Design the upright that carries a diamond tip down to the floor of a deep groove in a roughness probe. Measure down from the top face of its holder.

- Holder: 3 mm thick, with a 1.05 mm hole through it; the top of this part lies flush.
- Diamond: 0.6 mm across, with a 0.8 mm cylindrical root and a 90 degree cone 0.3 mm high. Its point must be 12.95 mm down, and the whole cone must stand clear.
- The force at the point is up to 4 mN, and the point follows waves at up to 400 Hz, so the part must be light and stiff.
- A fixed leg stands 1.5 mm ahead of the axis, and the point swings 0.2 mm towards it.
- Yearly need: 1,000.

Light and stiff together point to a tube. A stainless capillary 1 mm across with a 0.2 mm wall has 1 - 0.6² = 64% of a solid rod's mass but 1 - 0.6⁴ = 87% of its bending stiffness. At 1 mm it fills the holder's hole with 0.05 mm for the bond, and it keeps 0.8 mm from the leg at the end of its swing.

The length is 12.95 less the 0.3 mm cone, so 12.65 mm. The lower end is opened to 0.65 mm over a depth of 0.8 mm, which takes the diamond's whole root with room for adhesive; the seat is deeper than it is wide and so keeps the tip straight. A 0.15 mm chamfer slims the outside of that end. This leaves only a narrow rim round the diamond, so the cut must be light. Everything is turned on capillary cut to length.

The model, in CadQuery:

```python
"""Stylus shank, built upward from its lower end at z = 0; the holder's top face is at z = SHANK_L.

SKID_Z, SLOT_ROOF, HOLDER_TOP and SHANK_Z are heights from the axis of the pickup's body.
"""

import cadquery as cq

BODY_D = 10
REACH = 10
BOND = 0.05
SKID_Z = -BODY_D / 2 - REACH
SLOT_ROOF = -1.8
SHANK_D = 1
SHANK_CHAMFER = 0.15
SHANK_WALL = 0.2
PROUD, STROKE = 0.2, 0.45  # tip below the skid at rest, and the holder's gap to its stop
TIP_D, TIP_IN = 0.6, 0.8  # the cone is higher than the tip can drop
HOLDER_TOP = SLOT_ROOF - STROKE
SHANK_Z = SKID_Z - PROUD + TIP_D / 2
SHANK_L = HOLDER_TOP - SHANK_Z  # through the holder, flush with its top

shank = (
    cq.Workplane("XY")
    .circle(SHANK_D / 2)
    .extrude(SHANK_L)
    .faces("<Z")
    .edges()
    .chamfer(SHANK_CHAMFER)
    .faces(">Z")
    .workplane()
    .hole(SHANK_D - 2 * SHANK_WALL)
    .faces("<Z")
    .workplane()
    .hole(TIP_D + BOND, TIP_IN)
)

result = shank
```
